A small sprung lever opens a drain hole on a trumpet. It rocks on this pivot, between the two ears of a saddle.

- Ears: 13.2 mm apart inside. One is 3.4 mm thick and tapped M2 × 0.4; the other is 1.5 mm thick with a 3.0 mm plain hole.
- Lever: 2.6 mm wide, 3.0 mm hole, midway between the ears. Spring coils of 4.3 mm inside diameter surround the pivot on both sides of it.
- The pivot must be tight in the saddle without drawing the ears together or pinching the lever.
- It comes out with a small screwdriver.
- Load: up to 40 N across the pivot at the lever, when a finger forces it against its stop.
- Water and sweat reach it.
- 800 a year.

If an ordinary screw were tightened here, it would bend the ears inward. This one has a shoulder that draws up on the inner face of the tapped ear, so it locks there and leaves the other ear alone.

The shank is 2.95 mm across, for a free fit in the 3.0 mm holes, and 15.0 mm long: 13.2 mm between the ears, 1.5 mm through the plain one and 0.3 mm to spare under the head. The M2 thread is 3.4 mm long with a relief at the shoulder, so the shoulder can seat.

The head is 3.8 mm across and 1.5 mm high, with a slot 0.6 mm wide.

It is turned from nickel silver, which needs no plating in the wet. Once tight, it stands out from the tapped ear as a cantilever until its play in the plain ear is taken up. At worst, 40 N at 6.6 mm gives 264 N mm, or 105 MPa in the shank. The thinnest place is the relief, 1.45 mm across. There the thread's pull and the shoulder's rim hold that moment between them: at a lever of about 1.2 mm the pull is 220 N, or 133 MPa. Drawn nickel silver yields at some 300 MPa or more, so both hold.

The model, in FreeCAD:

```python
"""Key screw. A shoulder screw: it draws up on the tapped ear, and its head stays clear of the other."""

import FreeCAD as App
import Part
from FreeCAD import Vector

GAP = 0.1
RELIEF = 1.1
FORK, EAR_T, TAPPED_EAR_T, END_PLAY = 13.2, 1.5, 3.4, 0.3
PIN_HOLE, PIN_L, PIN_HEAD_D, PIN_HEAD_T, PIN_SLOT = 3, FORK + EAR_T + END_PLAY, 3.8, 1.5, 0.6
M2 = 2
M2_ROOT = 1.45


def turned(*corners):
    """Revolves a section about z. A corner is (diameter, z)."""
    points = [Vector(d / 2, 0, z) for d, z in corners]
    section = Part.Face(Part.makePolygon(points + points[:1]))
    return section.revolve(Vector(0, 0, 0), Vector(0, 0, 1), 360)


def stud(length, d, root):
    """Corners of a threaded stud under z = 0, with its chamfer and relief."""
    return (0, -length), (root, -length), (d, (d - root) / 2 - length), (d, -RELIEF), (root, -RELIEF), (root, 0)


shank, top = PIN_HOLE - GAP / 2, PIN_L + PIN_HEAD_T
piece = turned(
    *stud(TAPPED_EAR_T, M2, M2_ROOT), (shank, 0), (shank, PIN_L), (PIN_HEAD_D, PIN_L), (PIN_HEAD_D, top), (0, top)
)
slot = Part.makeBox(
    2 * PIN_HEAD_D, PIN_SLOT, PIN_HEAD_T, Vector(-PIN_HEAD_D, -PIN_SLOT / 2, top - PIN_HEAD_T / 2)
)

result = piece.cut(slot)
Part.show(result)
```
